The front of a panel clamp's head shows the seams between three aluminium pieces and needs closing against dust, weld spatter and the edges of panels that are pushed in too far.

- Head's front face: 55 × 55 mm with 4 mm corner chamfers, centred on the clamp's axis.
- The middle piece is 30 mm high. The outer two stand 0.15 mm behind its face.
- In places the wall behind this face is only 0.75 mm thick, where screw heads are sunk into the outer pieces.
- Two M4 threads, 13.7 mm deep, lie in the middle piece, 12 mm either side of the axis.
- Cover and screw heads together may stand at most 10 mm forward, to leave depth for the sheet.
- No working load, but knocks from panels in daily use.
- It comes off whenever the head is serviced.

Make 600 a year.

A flat plate does the job, and a laser cuts it complete, with no tooling. The outline repeats the head's 55 mm square and its 4 mm chamfers, so all seams are covered and no edge stands out to catch a panel.

The sheet is 5052 aluminium, 3 mm thick. That is four times the thinnest wall behind it. The cover takes a panel's knock and spreads it over the middle piece's face. The outer pieces, with the thinnest walls, stand 0.15 mm clear of it, so only a knock that bends the cover's edge that far reaches them. With an M4 socket head and washer on top it stands 7.5 mm forward, inside the 10 mm allowed.

Two 4.5 mm holes, 24 mm apart, give the M4 screws 0.25 mm of play all round. The plate needs no exact position, so there are no dowels or folds. Powder coating protects the surface.

The model, in CadQuery:

```python
"""Front cover."""

import cadquery as cq

SIDE, CORNER = 55, 4  # the head's section
CLEAR = {2.5: 2.9, 4: 4.5, 5: 5.5, 6: 6.6, 8: 9}  # clearance holes
COVER_T = 3
COVER_SCREW_Y = 12

cover = (
    cq.Workplane("XY")
    .rect(SIDE, SIDE)
    .extrude(COVER_T)
    .edges("|Z")
    .chamfer(CORNER)
    .faces(">Z")
    .workplane(origin=(0, 0, COVER_T))
    .pushPoints([(-COVER_SCREW_Y, 0), (COVER_SCREW_Y, 0)])
    .hole(CLEAR[4])
)

result = cover
```
